At heel strike a prosthetic foot needs something soft between its base spring and the structure under the ankle. It takes 1,226 N, once per step. When the load moves to the forefoot, the gap above it opens a little, and it must find its place again.

Coordinates: x back from the ankle's axis, z up from the floor. The base spring is steel and at least 38 mm wide here. Its top is at z = 19.4 mm from x = 24 backward, and rises to 21.2 mm at x = -2. Above is a metal seat, 43 mm wide, shaped as an upside-down right-angled vee, its corner at x = 13.7, z = 87.7 and rounded to a radius of 1.5 mm. The two faces fall away at 45 degrees, one forward and one backward, each usable for 14 mm. The shell narrows toward the back, where it leaves about 40 mm of width, and ends at x = 48. Low down in the middle, a foam lip of the shell hooks over the base spring's heel. With its lining it is 21 mm wide, starts at x = 40.4 and reaches up to z = 26.6 there.

It stays inside a closed foot shell, slightly damp. Make 1,000 a year.

The gap is some 67 mm high, so a block of solid rubber can give by several millimetres without being strained much. I choose natural rubber of 90 Shore A, cured in a shut mould. The exact give is to be tested.

The top is a gable of 90 degrees, 13.5 mm along each side, that stands in the vee. Both faces centre it fore and aft, so it needs no glue there: it can part from the seat when the forefoot bends, and drops back into place. Sideways the vee is open: the bonded foot brings the block back, and friction holds its top under load. The ridge has a radius of 2.5 mm, which keeps it off the seat's inner corner.

Below the gable the block widens from 19 to 41 mm, from x = -2 to 39, and so reaches back under the heel. Its foot follows the curve of the base spring and is bonded to it.

It is 28 mm wide. The narrowest section, 19 × 28 mm, sees 2.3 MPa. On each side about 6 mm or more stay free for the rubber to bulge. Behind its foot only 1.5 mm are left to the shell's lip, but there the bond holds the rubber back.

The part in CadQuery (millimetres):

```python
"""Heel wedge. Solid rubber of 90 Shore A; it leads the heel's load straight up into the vee of its seat, and leaves it when the forefoot bends."""

import math
import cadquery as cq

ANKLE_Z = 103.5  # height of the ankle's centre above the floor
LEAF_TIP, LEAF_SLOPE = (20, 14), 45
LEAVES = (4.76, 6.35)
SPACER = 1.52
SEAT_PLATE = 4
SEAT_RIB = (21.5, 25.5)
LEAF_STACK = sum(LEAVES) + SPACER + SEAT_PLATE
KEEL_Z = 8.5
KEEL = 3.42
KEEL_HEEL = 47
KEEL_ARCH = ((-76, KEEL_Z), (-20, 19), (24, 16))
KEEL_BEND_R = 120
WEDGE_FEET, WEDGE_GABLE, WEDGE_RIDGE_R, WEDGE_HALF = (-2, 39), 13.5, 2.5, 14  # x on the base spring, and the length of each side of its gable


def leaf_plane(height=0):
    """A plane that falls forward at 45 degrees; at a depth of LEAF_STACK below it is the seat's forward face. Its x runs forward and down the slope, its z forward and up."""
    slope = math.radians(LEAF_SLOPE)
    return cq.Plane(
        origin=(LEAF_TIP[0], 0, LEAF_TIP[1] + height),
        xDir=(-math.cos(slope), 0, -math.sin(slope)),
        normal=(-math.sin(slope), 0, math.cos(slope)),
    )


def keel_heel():
    """The rear of the base spring, with the bend in its upper side on which the wedge stands."""
    (crest_x, crest_z), (bend_x, heel) = KEEL_ARCH[1:]
    run, rise = bend_x - crest_x, crest_z - heel
    turn = math.atan2(rise, run)
    x, top = bend_x + KEEL * math.tan(turn / 2), heel + KEEL
    reach = KEEL_BEND_R * math.tan(turn / 2)  # from the bend's corner to each end of its arc
    return (
        cq.Workplane("XZ")
        .moveTo(x - run, heel)
        .lineTo(KEEL_HEEL, heel)
        .lineTo(KEEL_HEEL, top)
        .lineTo(x + reach, top)
        .tangentArcPoint((x - reach * math.cos(turn), top + reach * math.sin(turn)), relative=False)
        .lineTo(x - run, top + rise)
        .close()
        .extrude(WEDGE_HALF + 1, both=True)
    )


spots = ((WEDGE_GABLE, 0), (0, 0), (0, WEDGE_GABLE))
seat = leaf_plane(ANKLE_Z)
back, ridge, front = (seat.toWorldCoords((SEAT_RIB[1] + along, 0, -LEAF_STACK - depth)) for depth, along in spots)
sole = KEEL_ARCH[1][1]
wedge = (
    cq.Workplane("XZ")
    .polyline([(WEDGE_FEET[0], sole), (WEDGE_FEET[1], sole), (back.x, back.z), (ridge.x, ridge.z), (front.x, front.z)])
    .close()
    .extrude(WEDGE_HALF, both=True)
    .edges(">Z")
    .fillet(WEDGE_RIDGE_R)
    .cut(keel_heel())
)

result = wedge
```
